The upper arm of an indoor humanoid holds two motors, one for the elbow and one above it that twists the arm, and this part ties their mountings together at the front. Heights count from the elbow axis and widths from the arm's midplane: two side walls face each other 14.5 mm either side, with slots 20.2 × 3.2 mm centred at height 0, and a level plate has its underside at 45.5 with an equal slot centred across the arm. The outer wall carries the elbow motor's 2.5 mm flange with a hole at height 5, the level plate carries the other motor's with a hole 5 mm toward the body, and both motors' leads, with plugs up to 8 mm wide, come forward at height 0, 3 mm toward the body, and at height 28 on the midplane. Each motor can stall at 1.08 N m; 40 parts a year.

Three mountings meet along one front plane, so a single plate can locate all of them. I make it from 3 mm clear cast acrylic, laser-cut, 29 mm wide and 59.75 mm high without its tabs.

Tabs 20 mm long enter both side walls and the level plate. Two edges also hold a captive nut, at the elbow motor's flange hole and at the twist motor's. Each of those screws clamps flange, mounting and this plate at once, so the motors need no extra screws there.

The leads come straight at the plate, so each gets a 9 × 10 mm window. It passes the plug, and it leaves the lead free while the plate is pushed home. Both windows stay more than 5 mm from the nut slots.

CAD program (CadQuery, mm):

```python
"""Cage front."""

import cadquery as cq

T = 3.0  # cast acrylic sheet; set it to the batch's measured thickness, and the tabs' height and the top edge follow
TAB_HIGH = T - 0.05  # the motor's flange nips the slotted plate and then lands on the tab, which limits how far the strips beside the slot bend
LEAD_IN = 0.5
TAB = 20.0
HOLE = 3.0  # clearance for a 4-40 screw
POCKET = (6.5, 2.6)  # takes a 4-40 nut
LEAD_WINDOW = (9.0, 10.0)  # passes a servo plug, and leaves the lead free while the plate's tab goes into its slot
FAR = 34.0
ACROSS = 5.0
GROMMET_Z = -20.5
HORN_TOP = 16.5
INNER = 29.0
HOLDER_W = 28.5
CROSS_Z = -(T + INNER / 2)
STACK = HORN_TOP + 1.5 * T + FAR  # from a flange, over horn and spacer, to the next axis
SHOULDER_Z = 609.0
TWIST_Z = SHOULDER_Z - STACK
ELBOW_Z = 505.5
CAGE_TOP = TWIST_Z - T - ELBOW_Z
FLANGED = (3.8, 7.4)  # nut, stem
EAST = 0
NORTH = 90
WEST = 180
NEAR_TEE = (INNER / 2, ACROSS, EAST, FLANGED)
CAGE_FRONT_TEE = (-ACROSS, CAGE_TOP, NORTH, FLANGED)


def on_edge(x, y, out):
    """A workplane on a plate's edge, with Y pointing out of the plate."""
    return cq.Workplane("XY", origin=(x, y, 0)).transformed(rotate=(0, 0, out - NORTH))


def both_sides(*corners):
    """The corners of a right half, from the bottom up, and those of the left half."""
    return [*corners, *[(-x, y) for x, y in reversed(corners)]]


def tab(x, y, out, length=TAB):
    """A tab with lead-in chamfers."""
    half = length / 2
    corners = both_sides((half, -1), (half, TAB_HIGH - LEAD_IN), (half - LEAD_IN, TAB_HIGH))
    return on_edge(x, y, out).polyline(corners).close().extrude(T / 2, both=True)


def nut_slot(x, y, out, fixing):
    """The way for a screw into the plate's edge, crossed by the pocket of its nut."""
    nut, stem = fixing
    way = on_edge(x, y, out).center(0, (T - stem) / 2).rect(HOLE, stem + T).extrude(T, both=True)
    pocket = on_edge(x, y, out).center(0, -nut - POCKET[1] / 2).rect(*POCKET).extrude(T, both=True)
    return way.union(pocket)


def window(x, y, size, radius=1.0, rotation=0):
    return (
        cq.Workplane("XY", origin=(x, y, 0))
        .transformed(rotate=(0, 0, rotation))
        .rect(*size)
        .extrude(T, both=True)
        .edges("|Z")
        .fillet(radius)
    )


def cage_plate():
    """Cross plate of the elbow and the twist servo at once, about the elbow's height."""
    return (
        cq.Workplane("XY")
        .polyline(both_sides((INNER / 2, -HOLDER_W / 2), (INNER / 2, CAGE_TOP)))
        .close()
        .extrude(T / 2, both=True)
        .union(tab(INNER / 2, 0, EAST))
        .union(tab(-INNER / 2, 0, WEST))
        .union(tab(0, CAGE_TOP, NORTH))
    )


result = (
    cage_plate()
    .cut(nut_slot(*NEAR_TEE))
    .cut(nut_slot(*CAGE_FRONT_TEE))
    .cut(window(GROMMET_Z - CROSS_Z, 0, LEAD_WINDOW))
    .cut(window(0, TWIST_Z + GROMMET_Z - ELBOW_Z, LEAD_WINDOW, rotation=NORTH))
)
```
